Two 5 mm laminate plates form the floor and roof of a drone's body. Eight arms push on the roof plate with up to 6.6 kN each, and it must not buckle. The part asked for holds the plates at their distance.

- Inner faces of the plates: 160 mm apart. Both have 6.6 mm holes on each post's axis.
- Sixteen places are 402 mm out from the body's centre along the flats' centre lines, 66 mm to either side. Four are 135 mm out and 39 mm aside.
- Restraining force: about 130 N, push or pull (2 % of an arm's push).
- At the four inner places a live copper ring passes 11.5 mm from the axis, and must not be touched.
- Either plate must come off alone.
- 800 a year, all alike.

The length is what matters: 160 mm, with square ends, so that twenty posts seat both plates flat. The force is small. I turn the post from 12 mm 6061 bar, and 130 N on it is hardly 2 MPa.

The diameter comes from the inner places. A 6 mm radius leaves 5.5 mm of air to the live ring, and still gives a 3 mm wall round an M6 thread, which is the thread that suits 6.6 mm holes.

Both ends are tapped, so either plate can be unscrewed while the other holds the post. The threads are 15 mm deep in holes drilled to 19 mm, which gives the tap room to run out. A 0.5 mm chamfer at each end keeps a burr from holding the post off the laminate. The ends are the same, so it can't be fitted the wrong way up. Anodising protects it.

The model, in build123d:

```python
"""Post."""

from build123d import *

CORE = {3: 2.5, 4: 3.3, 5: 4.2, 6: 5, 8: 6.8, 12: 10.2}  # tap drills
LEAD_IN = 0.5
BODY_H = 160
POST_D = 12
POST_TAP = 15
POST_DRILL = 19
UP = (Align.CENTER, Align.CENTER, Align.MIN)
SIDES = (1, -1)


def bore(d, start, along, depth):
    with Locations(Plane(start, z_dir=along)):
        Cylinder(d / 2, depth, align=UP, mode=Mode.SUBTRACT)


def tapped(d, start, along, thread, drilled):
    bore(d, start, along, thread)
    bore(CORE[d], start, along, drilled)


with BuildPart() as post:
    Cylinder(POST_D / 2, BODY_H)
    chamfer(post.edges().filter_by(GeomType.CIRCLE), LEAD_IN)
    for s in SIDES:
        tapped(6, (0, 0, s * BODY_H / 2), (0, 0, -s), POST_TAP, POST_DRILL)

result = post.part
```
